Three push keys in the side of a controller case are pressed by a fingertip and pass the push on to switches inside. The case has a recess of 32.9 x 10.3 mm, 0.5 mm deep, and in its floor a window of 30.8 x 8.4 mm. A 0.3 mm foil is glued over the recess afterwards, with openings cut to suit the keys. Behind the window are three switch buttons at 10 mm pitch, the middle one in line with the recess's centre. Their tips lie 2.16 mm behind the foil's underside and their centres 0.5 mm above the recess's middle. Each trips at 2.6 N and must not be pressed at rest. The user should find the keys by touch. We build 2,000 cases a year.

One soft piece can be three keys, their springs and a dust seal together, so all three are pressed in silicone on a common web.

The web is 32.6 x 10 mm and 0.5 mm thick, which fills the recess. It overlaps the window by 0.9 mm at the ends and 0.8 mm above and below, and the foil traps it there without glue.

The keys stand 0.8 mm off the web. That is 0.5 mm above the foil, enough to feel, with rounded edges. The middle key is 10 mm wide and the outer two 8 mm with round ends, and 1.8 mm between them lets each move alone.

On the back, three tapered plungers of 3 mm stand at the switches' 10 mm pitch. They end 0.25 mm short of the buttons, so no switch is held down by tolerance.

The part in FreeCAD (millimetres):

```python
"""Key mat. Three keys on a web whose outer face is z = 0."""

import math
import FreeCAD as App
import Part
from FreeCAD import Vector

MOULD_PLAY = 0.25  # between a plunger's tip and its switch button
CASE_W = 42
CASE_DRAFT = 2
KEY_Y, KEY_Z, KEY_H, KEY_MID_W, KEY_END_W, KEY_GAP, KEY_PROUD, KEY_R = 23, -7, 7.4, 10, 8, 1.8, 0.5, 0.7
FOIL_T = 0.3
FOIL_R = 1
MAT_L = 32.6
MAT_H = 10
MAT_T = 0.5
SWITCH_X, SWITCH_TIP, SWITCH_PITCH = 16.3, 2, 10
SWITCHES = [(SWITCH_X, KEY_Y + k * SWITCH_PITCH) for k in (-1, 0, 1)]


def slope(angle):
    return math.tan(math.radians(angle))


def cone(d, z0, z1, draft):
    """A drafted round that is d across at z0 and narrows toward z1."""
    height = abs(z1 - z0)
    direction = Vector(0, 0, 1 if z1 > z0 else -1)
    return Part.makeCone(d / 2, d / 2 - height * slope(draft), height, Vector(0, 0, z0), direction)


def key_outlines():
    """Back, edit and forward."""
    inner = KEY_MID_W / 2 + KEY_GAP
    half = KEY_H / 2
    centre = inner + KEY_END_W - half  # of the round end
    w = KEY_MID_W / 2
    edit = Part.makePolygon([
        Vector(-w, -half, 0), Vector(w, -half, 0), Vector(w, half, 0), Vector(-w, half, 0), Vector(-w, -half, 0),
    ])
    a, b = Vector(inner, -half, 0), Vector(centre, -half, 0)
    c, d = Vector(centre, half, 0), Vector(inner, half, 0)
    forward = Part.Wire([
        Part.LineSegment(a, b).toShape(),
        Part.Arc(b, Vector(centre + half, 0, 0), c).toShape(),
        Part.LineSegment(c, d).toShape(),
        Part.LineSegment(d, a).toShape(),
    ])
    back = forward.rotated(Vector(0, 0, 0), Vector(0, 0, 1), 180)
    return [back, edit, forward]


def key(outline):
    """A key with its upright corners and its top edge rounded."""
    height = FOIL_T + KEY_PROUD
    body = Part.Face(outline).extrude(Vector(0, 0, height))
    corners = [
        e for e in body.Edges
        if abs(e.CenterOfMass.z - height / 2) < 1e-4
        and abs(e.CenterOfMass.x) < KEY_MID_W / 2 + KEY_GAP + 0.1
    ]
    body = body.makeFillet(KEY_R, corners)
    return body.makeFillet(KEY_PROUD, [e for e in body.Edges if e.CenterOfMass.z > height - 1e-4])


reach = CASE_W / 2 + KEY_Z * slope(CASE_DRAFT) - FOIL_T - SWITCH_X - SWITCH_TIP - MOULD_PLAY

keys = [key(outline) for outline in key_outlines()]

web = Part.makeBox(MAT_L, MAT_H, MAT_T, Vector(-MAT_L / 2, -MAT_H / 2, -MAT_T))
web = web.makeFillet(FOIL_R, [e for e in web.Edges if abs(e.CenterOfMass.z + MAT_T / 2) < 1e-4])

plungers = [cone(3, -MAT_T, -reach, 5).translated(Vector(y - KEY_Y, 0.3, 0)) for _, y in SWITCHES]

result = web.fuse(keys + plungers).removeSplitter()
Part.show(result)
```
